On the 1.5 mm shaft of a small coreless motor, 30,000 a year, sits the pinion that drives a moulded wheel of glass-filled nylon, PA6-GF30, with 50 teeth, module 0.3, 20° and a profile shift of −0.3, at 9.6 mm centres. The shaft stands 3.3 mm out of the motor's face, has a flat 0.15 mm deep over its last 1.9 mm, and may not be pushed hard along its axis. The wheel lies 1.7 to 3.2 mm above the face, a pilot fills the first 0.7 mm, and the pinion turns in a round room 5.4 mm across, with its ceiling 3.6 mm above the face; it carries 8 mN m at stall and runs up to 16,000 rpm.

A pressed pinion would send its fitting force through the motor, so this one slides on. The bore is 1.52 mm with a broached flat, which carries the torque, and retaining compound fills the 0.02 mm of play.

Brass C360 turns, broaches and hobs cleanly. Its weak spot is wear: the wheel's glass fibres abrade soft brass, and grease only slows this. The teeth must be measured after a life run under load; if they thin, the pinion has to be made of hardened steel in the same shape. The blank is turned, drilled to 1.2 mm and broached out to the 1.52 mm bore with its flat in one chucking, as a drill of full size would leave no metal for the flat. The teeth are hobbed on the finished bore so that they run true to it.

Fourteen teeth at 20° would be undercut without a profile shift; +0.3 prevents that. The tips are shortened by 0.015 mm for a broader land. The tooth load is 8 mN m / 2.1 mm = 3.8 N, and about 1 mm of brass remains between the roots and the round of the bore.

At 2.2 mm long the pinion overlaps the whole wheel and stays clear of the pilot. A conical lead-in at the motor side guides it on to the shaft, but does not clear the end of the shaft's flat: there it is 1.22 mm wide against a 1.5 mm shaft, so the pinion stops 0.14 mm early. It then lies 1.24 to 3.44 mm above the face, still across the whole wheel, with 0.16 mm left under the ceiling for the shaft's end play and tolerances.

The model, in FreeCAD:

```python
"""Motor pinion. The flat in its bore carries the torque; z = 0 is its free end"""

import math
import FreeCAD as App
import Part
from FreeCAD import Vector

MODULE, PRESSURE_ANGLE, TEETH, SHIFT, BACKLASH = 0.3, 20, 14, 0.3, 0.045
PINION_TOPPING, FLANK_DEPTH = 0.05, 1.95  # in modules: taken off the pinions' tips for a broad land, and from the full tip to the round root, unless the base circle comes first, as it does here
MOTOR_SHAFT_D = 1.5
MOTOR_FLAT_DEPTH = 0.15
PINION_L, PINION_PLAY, PINION_LEAD_IN = 2.2, 0.02, 0.3  # it slides down the shaft's flat, to the flat's end
PINION_BORE, PINION_FLAT = MOTOR_SHAFT_D + PINION_PLAY, (MOTOR_SHAFT_D + PINION_PLAY) / 2 - MOTOR_FLAT_DEPTH


def polar(r, degrees):
    return Vector(r * math.cos(math.radians(degrees)), r * math.sin(math.radians(degrees)), 0)


def involute(angle):
    return math.tan(angle) - angle


def tip_radius(module, teeth, shift):
    return module * (teeth / 2 + 1 + shift)


def gear_outline(module, pressure_angle, teeth, shift, backlash, topping=0.0):
    """Involute spur teeth with fully rounded roots; one tooth points along +x."""
    pressure, full = math.radians(pressure_angle), tip_radius(module, teeth, shift)
    base, tip = module * teeth / 2 * math.cos(pressure), full - topping * module
    start = max(base, full - FLANK_DEPTH * module)
    thickness = math.pi / 2 + 2 * shift * math.tan(pressure) - backlash / module / 2
    slope = lambda r: math.acos(min(base / r, 1))
    half = lambda r: math.degrees(thickness / teeth + involute(pressure) - involute(slope(r)))
    flank = [polar(r, half(r) - 180 / teeth) for r in (start + (tip + 0.02 - start) * part for part in (0, 0.15, 0.4, 0.7, 1))]
    opposite = [Vector(p.x, -p.y, 0) for p in flank]
    outer = Vector(tip + module, 0, 0)

    # The root arc is tangent to both flanks, with its centre on the x axis
    tangent = math.radians(half(start) - 180 / teeth) - slope(start)
    root_centre = flank[0].x + flank[0].y * math.tan(tangent)
    root_radius = math.hypot(flank[0].x - root_centre, flank[0].y)
    root = Vector(root_centre - root_radius, 0, 0)

    gap = Part.Face(Part.Wire([
        Part.Arc(opposite[0], root, flank[0]).toShape(),
        Part.Arc(*flank[:3]).toShape(),
        Part.Arc(*flank[2:]).toShape(),
        Part.LineSegment(flank[-1], outer).toShape(),
        Part.LineSegment(outer, opposite[-1]).toShape(),
        Part.Arc(opposite[4], opposite[3], opposite[2]).toShape(),
        Part.Arc(opposite[2], opposite[1], opposite[0]).toShape(),
    ]))
    centre, axis = Vector(0, 0, 0), Vector(0, 0, 1)
    gaps = [gap.rotated(centre, axis, (i + 0.5) * 360 / teeth) for i in range(teeth)]
    # The circle starts in a gap, so that every tooth tip is a single arc
    blank = Part.Face(Part.Wire(Part.makeCircle(tip))).rotated(centre, axis, 180 / teeth)
    return blank.cut(gaps).Faces[0]


def flatted_outline(d, flat):
    """A circle with one flat toward +x, so far from its centre."""
    y = math.sqrt((d / 2) ** 2 - flat ** 2)
    top, bottom = Vector(flat, y, 0), Vector(flat, -y, 0)
    return Part.Face(Part.Wire([
        Part.Arc(top, Vector(-d / 2, 0, 0), bottom).toShape(),
        Part.LineSegment(bottom, top).toShape(),
    ]))


pinion = gear_outline(MODULE, PRESSURE_ANGLE, TEETH, SHIFT, BACKLASH, PINION_TOPPING).extrude(Vector(0, 0, PINION_L))
pinion = pinion.cut(flatted_outline(PINION_BORE, PINION_FLAT).extrude(Vector(0, 0, PINION_L)))
pinion = pinion.cut(Part.makeCone(PINION_FLAT, PINION_FLAT + PINION_LEAD_IN, PINION_LEAD_IN, Vector(0, 0, PINION_L - PINION_LEAD_IN)))

result = pinion
Part.show(result)
```
